One plate locks an ironing board's height and also holds its legs shut. Datum: the axis of an 8 mm lever shaft, running across; y toward the nose, z up.

- Hang on the shaft and turn with it, by a 3 mm spring pin through both. The shaft turns in 8.4 mm holes, so it can rise or drop 0.2 mm. The pin lies along y while the lock is engaged.
- Grip a 10 mm steel rod, parallel to y at z = -26, against 650 N toward +y, at a friction coefficient down to 0.1. A 22 N spring round the rod pushes the plate toward +y.
- Free the rod when the shaft turns 13°.
- Folded, catch an 8 mm cross axle at y = 20, z = -38 and keep it from dropping. The axle arrives from below and must push the catch aside by itself.
- Fit between cheeks 29 mm apart.
- Many thousands of grips without rounding the biting edges. 100,000 a year.

The rod is gripped by the edges of a tilted hole, so those must be hard: C45 steel, 2.5 mm thick, hardened. A 10.5 mm hole lets the plate tilt 8.7° before it bites. The edges then touch 4.1 mm apart along the rod, and 4.1 / (2 × 0.1) = 20.5 mm is less than the 26 mm to the shaft, so the load tightens the grip. Turned back 13°, the plate stands 4.3° the other way and the rod is free: the hole's upper edge would still overlap it by 0.09 mm, but the shaft's 0.2 mm of play takes that up.

The top is curled into an 8.2 mm eye, centred over the plate, with a 3 mm cross hole for the pin. No weld is needed, which suits hardening.

Below the 28 mm wide body a tail turns through 90° into a hook. Its sloping underside reaches past the axle's centre, so the rising axle pushes it aside. The seat rises 3.5 mm toward the tip, so the legs' weight can't cam the hook open.

Hole, outline and curl come from a progressive die; the inner bend radius of 4 mm is 1.6 thicknesses.

CAD program (CadQuery, mm):

```python
"""Lock plate. About the lever. The eye takes the lever, the hole bites the rod, the hook catches the crossing axle.

Drawn upright, with the shaft's axis as x. Locked, it is turned by COCK about that axis, its lower end toward +y.
AXLE_Z (here the rod's axis) and LEVER_Z are heights from the face of the ironing board's deck, not from the shaft.
"""

from math import acos, atan2, cos, degrees, hypot, radians, sin
import cadquery as cq

AXLE_Z = -37
ROD_D = 10
NECK, CURL = 45, 270  # angles of an eye that is centred on its stem
LEVER_Z = -11
PLATE_T, PLATE_W, PLATE_R, PLATE_HOLE, PLATE_EYE, PLATE_L = 2.5, 28, 4, 10.5, 8.2, 38
KEY_D = 3
HOOK_SEAT, HOOK_RISE, HOOK_REACH, HOOK_TIP, TAIL_L = 47.8, 3.5, 17.5, 1.5, 60  # the seat rises, so that the legs' weight can't cam it open
COCK = acos(ROD_D / hypot(PLATE_HOLE, PLATE_T)) - atan2(PLATE_T, PLATE_HOLE)  # the tilt at which the plate bites
PLATE_HOLE_AT = (LEVER_Z - AXLE_Z) / cos(COCK)


def polar(radius, angle, centre=(0, 0)):
    """The point at an angle on a circle."""
    return centre[0] + radius * cos(radians(angle)), centre[1] + radius * sin(radians(angle))


def neck(bend, eye):
    """The straight of an eye's neck, and how far from the eye's centre the neck begins."""
    straight = ((bend + eye) * cos(radians(NECK)) - bend) / sin(radians(NECK))
    return straight, (bend + eye) * sin(radians(NECK)) + straight * cos(radians(NECK))


bend, eye = PLATE_R + PLATE_T / 2, (PLATE_EYE + PLATE_T) / 2
straight, start = neck(bend, eye)
half = PLATE_T / 2
bend_at = (-bend, -start)
eye_from = 180 + NECK
eye_to = eye_from - CURL
eye_mid = (eye_from + eye_to) / 2

# stem, neck and eye
plate = (
    cq.Workplane("YZ")
    .moveTo(half, -PLATE_L)
    .lineTo(half, -start)
    .threePointArc(polar(bend + half, NECK / 2, bend_at), polar(bend + half, NECK, bend_at))
    .lineTo(*polar(eye - half, eye_from))
    .threePointArc(polar(eye - half, eye_mid), polar(eye - half, eye_to))
    .lineTo(*polar(eye + half, eye_to))
    .threePointArc(polar(eye + half, eye_mid), polar(eye + half, eye_from))
    .lineTo(*polar(bend - half, NECK, bend_at))
    .threePointArc(polar(bend - half, NECK / 2, bend_at), (-half, -start))
    .lineTo(-half, -PLATE_L)
    .close()
    .extrude(PLATE_W / 2, both=True)
)

# tail, and the hook that is bent out of it
tail = cq.Workplane("XY", origin=(-PLATE_W / 2, 0, -TAIL_L)).box(
    PLATE_W / 2 - bend, PLATE_T, TAIL_L - PLATE_L, centered=(False, True, False)
)
curve = (
    cq.Workplane("XY", origin=(0, 0, -TAIL_L))
    .moveTo(-bend, -half)
    .threePointArc(polar(bend + half, -45, (-bend, bend)), (half, bend))
    .lineTo(-half, bend)
    .threePointArc(polar(bend - half, -45, (-bend, bend)), (-bend, half))
    .close()
    .extrude(TAIL_L - HOOK_SEAT)
)
hook = (
    cq.Workplane("YZ")
    .polyline([
        (bend, -HOOK_SEAT),
        (bend, -TAIL_L),
        (HOOK_REACH, HOOK_RISE - HOOK_SEAT - HOOK_TIP),
        (HOOK_REACH, HOOK_RISE - HOOK_SEAT),
    ])
    .close()
    .extrude(PLATE_T / 2, both=True)
)
plate = plate.union(tail).union(curve).union(hook)

# holes for the rod and the key
rod_hole = cq.Workplane("XZ", origin=(0, 0, -PLATE_HOLE_AT)).circle(PLATE_HOLE / 2).extrude(PLATE_T, both=True)
key_hole = (
    cq.Workplane("XY")
    .cylinder(PLATE_W, KEY_D / 2)
    .rotate((0, 0, 0), (1, 0, 0), 90 - degrees(COCK))
)

result = plate.cut(rod_hole).cut(key_hole)
```
